- Job: one long side of a generator set's welded base, 4,300 long. 60 a year.
- Datum: x from the rear end, z from the underside, y outward from the side's inner face.
- Cross members, end members and floors are welded to the inner face, which must be flat. The end members' tops lie at z 330.
- Outward there is room to y 80.
- Cables pass at x 935, z 155, through a welded-on steel rim, 15 wide and 8 thick, with an opening of 760 x 200, corner radius 40.
- A lifting tube, 194 outside, goes through at x 3,720, z 155.
- Drains at x 2,880 and 3,300, z 54, need 22.
- Six M20 floor bolts stand at y 40, x 210, 390, 1,500, 1,840, 3,090 and 3,900.
- Load: half of 6,500 kg, spread along it. On an uneven floor it may rest only at its ends.
- Indoors, with oil about.

Resting on its ends, this side sees 32 kN x 4.3 m / 8 = 17 kN m. I fold a lipped channel from 6 mm S235 plate: 330 high, flanges of 80, lips of 35. The section modulus is about 290,000 mm³, so the stress at mid-length is about 60 N/mm².

The flanges point outward. The inner face stays flat for the welds, and the floor bolts can be reached from outside, through 22 holes in the lower flange. The lips stiffen the flanges' free edges.

The cable window lies near mid-height, where the web does little in bending, but the shear there must pass through the strips above and below it. That is 9 kN x 0.38 m = 3.4 kN m, of which the upper strip takes about 2.4 kN m. With the rim, its section modulus is about 14,700 mm³, which makes 160 N/mm². With the load on the strip and the side's own bending, its rear corner sees about 200 N/mm². This is the side's highest stress, and S235 yields at 235. The rim must be welded on all round: without it the corner would see over 300 N/mm². The window costs about a fifth of the stiffness.

All holes are cut by laser in the flat blank, before folding on a heavy brake. The narrow, lipped flanges need a gooseneck punch. The web also has five holes of 18 and two of 17.5.

The lifting tube's hole is drawn at 194, the tube's own size. A tube may be 1% over, 196, and would not go in. The hole must be opened to 197 before the blank is cut.

The model, in build123d:

```python
"""Far channel."""

from functools import cache
from build123d import *

BASE_L = 4300
BASE_H = 330
CHANNEL_T, CHANNEL_FLANGE, CHANNEL_LIP = 6, 80, 35
WINDOW_X, WINDOW_L, WINDOW_H, WINDOW_R, OPENING_Z = 935, 760, 200, 40, 155
LIFT_X, LIFT_TUBE = 3720, (194, 6, 80)  # a tube is its diameter, wall and length
FLOOR_T = 3
FLOOR_Z = 40
FLOOR_TOP = FLOOR_Z + FLOOR_T
WEB_HOLE_D, DRAIN_HOLE_D = 18, 22
WEB_HOLES = ((187, 183), (230, 240), (2095, 135), (2475, 190), (3905, FLOOR_TOP + WEB_HOLE_D / 2))
WEB_BOLTS = ((3295, 160), (3375, 160))
ANCHOR_D, ANCHOR_X = 22, (210, 390, 1500, 1840, 3090, 3900)
DRAIN_X = (2880, 3300)
DRAIN_Z = FLOOR_TOP + DRAIN_HOLE_D / 2
ADD, CUT = Mode.ADD, Mode.SUBTRACT
X, Y, Z = Vector(1, 0, 0), Vector(0, 1, 0), Vector(0, 0, 1)
WAY = {"X": X, "Y": Y, "Z": Z}
CENTRE = ((0, 0),)


def plane_at(axis, at):
    return {"X": Plane.YZ.offset(at), "Y": Plane.XZ.offset(-at), "Z": Plane.XY.offset(at)}[axis]


def outline(plane, corners):
    """A sketch through corners (u, v) or (u, v, radius)."""
    with BuildSketch(plane) as sketch:
        Polygon(*[c[:2] for c in corners], align=None)
        for u, v, r in (c for c in corners if len(c) > 2 and c[2]):
            fillet(sketch.vertices().sort_by_distance((u, v, 0))[0], r)
    return sketch.sketch


def prism(axis, a, b, corners, mode=ADD):
    extrude(outline(plane_at(axis, min(a, b)), corners), abs(b - a), dir=WAY[axis], mode=mode)


def rounds(axis, a, b, d, centres=CENTRE, bore=0, mode=ADD):
    with BuildSketch(plane_at(axis, min(a, b))) as sketch:
        with Locations(*centres):
            Circle(d / 2)
            if bore:
                Circle(bore / 2, mode=CUT)
    extrude(sketch.sketch, abs(b - a), dir=WAY[axis], mode=mode)


def drill(axis, a, b, d, centres=CENTRE):
    rounds(axis, a, b, d, centres, mode=CUT)


def pads(axis, a, b, w, h, centres=CENTRE, r=0, mode=ADD):
    with BuildSketch(plane_at(axis, min(a, b))) as sketch:
        with Locations(*centres):
            RectangleRounded(w, h, r) if r else Rectangle(w, h)
    extrude(sketch.sketch, abs(b - a), dir=WAY[axis], mode=mode)


def windows(axis, a, b, w, h, centres=CENTRE, r=0):
    pads(axis, a, b, w, h, centres, r, CUT)


def sheet_section(line, t, r):
    """Sheet of thickness t on the left of the line, bent to r at each corner."""
    points = [Vector(*p) for p in line]
    lefts = [Z.cross((q - p).normalized()) for p, q in zip(points, points[1:])]
    face, back = [], []
    for p, m, n in zip(points, [lefts[0], *lefts], [*lefts, lefts[-1]]):
        turn, q = m.cross(n).Z, p + (m + n) * (t / (1 + m.dot(n)))
        radii = (0, 0) if abs(turn) < 1e-6 else (r + t, r) if turn > 0 else (r, r + t)
        face.append((p.X, p.Y, radii[0]))
        back.append((q.X, q.Y, radii[1]))
    return face + back[::-1]


def folded(axis, a, b, line, t):
    prism(axis, a, b, sheet_section(line, t, t if t < 4 else 1.25 * t))


@cache
def make_near_channel():
    f, lip = -CHANNEL_FLANGE, CHANNEL_LIP
    with BuildPart() as part:
        folded("X", 0, BASE_L, [(f, lip), (f, 0), (0, 0), (0, BASE_H), (f, BASE_H), (f, BASE_H - lip)], CHANNEL_T)
        windows("Y", -CHANNEL_T, 0, WINDOW_L, WINDOW_H, [(WINDOW_X, OPENING_Z)], WINDOW_R)
        drill("Y", -CHANNEL_T, 0, LIFT_TUBE[0], [(LIFT_X, OPENING_Z)])
        drill("Y", -CHANNEL_T, 0, WEB_HOLE_D, WEB_HOLES)
        drill("Y", -CHANNEL_T, 0, 17.5, WEB_BOLTS)
        drill("Y", -CHANNEL_T, 0, DRAIN_HOLE_D, [(x, DRAIN_Z) for x in DRAIN_X])
        drill("Z", 0, CHANNEL_T, ANCHOR_D, [(x, f / 2) for x in ANCHOR_X])
    return part.part


with BuildPart() as part:
    add(make_near_channel())
    mirror(about=Plane.XZ, mode=Mode.REPLACE)

result = part.part
```
